Background: a launch tube passes through the roof of a container-sized station. This part is the roof around it. The datum is the tube's axis, x across, y toward the end wall.

- Side rails: inner faces at x = ±1,155. Next roof sheet ends at y = -1,225; end header at y = +1,225.
- A roof beam, 60 mm wide and 40 mm high, runs from rail to rail under this part, at y = -1,220 to -1,160, and is welded to it.
- Corner posts and castings fill the corners beyond |x| = 1,057 and y = 1,111.
- A flange ring, radius 1,015 to 1,075, is welded on top. Its 24 holes at radius 1,040 are drilled through and tapped afterwards. Ring and tube weigh 170 kg.
- Two drive stands are welded on at (-1,060, -1,080) and (1,015, -1,080).
- An M32 cable gland at (880, -1,100).
- A fitter's 1,200 N at the opening's edge, spread over 300 mm.
- Rain and snow; watertight.
- Ten a year.

Everything around this part is welded, so it is one flat S235 plate, cut by laser and painted after welding. One piece keeps seams away from the opening.

The outline is 2,310 x 2,450 mm, with a 98 x 114 mm notch at each rear corner for posts and castings. The round opening is 2,110 mm across. The flange ring then overlaps the plate by 20 mm all round for its weld, and the drill for the ring's holes runs out into free air, 10 mm from the edge.

Between the opening and the side rails only 100 mm of plate remain, and 105 mm before the roof beam, but 170 mm before the end header. A fitter there bends it like a bracket from the header: 1,200 x 170 / (300 x 5² / 6) = 163 N/mm² in 5 mm, under the steel's yield of 235. A 2 mm sheet would see 1,020 N/mm² and yield. Toward the rear corners the plate reaches farther, up to 445 mm from rail and header, but on that way the load spreads by 45° to each side, over 300 + 2 x 445 = 1,190 mm: 1,200 x 445 / (1,190 x 5² / 6) = 108 N/mm² in 5 mm. The same 5 mm gives the drive stands a firm base. The gland's hole is 32.5 mm across: one of 32 mm would be no wider than its M32 thread, and paint 0.1 mm thick would narrow it to 31.8 mm. Under the same paint, 32.5 mm leaves 32.3 mm.

The model, in FreeCAD:

```python
"""Tube roof plate. The origin is the container's middle, so the tube's axis lies at y = 1740; the plate's underside is z = 0."""

import FreeCAD as App
import Part
from FreeCAD import Vector

LENGTH = 6058
WIDTH = 2438
CASTING = (162, 178, 118)  # ISO 1161
HALF_X, HALF_Y = WIDTH / 2 - CASTING[0], LENGTH / 2 - CASTING[1]  # between the corner posts
FACE_X, FACE_Y = WIDTH / 2 - 4, LENGTH / 2 - 4  # outer faces of rails and panels
TOP_RAIL = (60, 100, 3)
INNER_X, INNER_Y = FACE_X - TOP_RAIL[0], FACE_Y - TOP_RAIL[0]
ROOF_WAVE = (209, 70, 95, 18)
ROOF_PANEL_W = 5 * ROOF_WAVE[0]
RIBS_FROM = -2620
RIBS_TO = RIBS_FROM + 3 * ROOF_PANEL_W
PLATE_T = 5
TUBE_Y = 1740
TUBE_BOLT_R = 1040
ROOF_GLAND_AT = (880, 640)


def notched(start):
    """The outline of a roof plate from y = start to the end wall, round the corner posts."""
    half = [(INNER_X, start), (INNER_X, HALF_Y), (HALF_X, HALF_Y), (HALF_X, INNER_Y)]
    return [*half, *[(-x, y) for x, y in half[::-1]]]


points = [Vector(x, y, 0) for x, y in notched(RIBS_TO)]
sketch = Part.Face(Part.makePolygon([*points, points[0]]))
length = PLATE_T
drilled = [(2 * TUBE_BOLT_R + 30, [(0, TUBE_Y)]), (32.5, [ROOF_GLAND_AT])]  # the gland's M32 thread, with room for paint

piece = sketch.extrude(Vector(0, 0, length))
for d, places in drilled:
    for x, y in places:
        piece = piece.cut(Part.makeCylinder(d / 2, length, Vector(x, y, 0)))

result = piece
Part.show(result)
```
